A side plate stands off a steel frame, and at its front fixing something has to fill the gap. The two faces are flat, parallel and 5.5 mm apart. An M5 screw passes through square to both; take its axis as datum. The plate's hole is 5.5 mm, its edges rounded 0.5 mm, and the frame is threaded M5.

The screw is tightened with a key; allow 3 kN of clamping. The plate carries a vibrating contact at about 100 Hz, so the joint mustn't settle. The frame's face is flat only from 3.7 mm behind the screw's axis to 3.9 mm in front of it. The place is wiped with disinfectant now and then. We build 400 machines a year with one of these in each.

This is a plain ring, 5.5 mm long to match the gap, turned and parted from brass C360 rod. Brass cuts cleanly, needs no coat against the disinfectant, and is hard enough not to settle as a plastic ring would.

The bore is 5.2 mm, closer on the screw than the plate's 5.5 mm hole, so the ring stays centred. The outside is 8 mm, so the rim runs only 0.3 mm past the frame's flat face behind and 0.1 mm in front. That leaves a 1.4 mm wall, stiff enough to part off cleanly. The tightest place is the plate side, where the hole's rounded edge leaves 17 mm² of contact: 3 kN gives about 175 MPa there, still below the yield of hard-drawn brass rod.

The part in CadQuery (millimetres):

```python
"""Front spacer."""

import cadquery as cq

SPACER_D, SPACER_L = 8, 5.5
SPACER_BORE = 5.2

result = (
    cq.Workplane("XY")
    .circle(SPACER_D / 2)
    .circle(SPACER_BORE / 2)
    .extrude(SPACER_L)
)
```
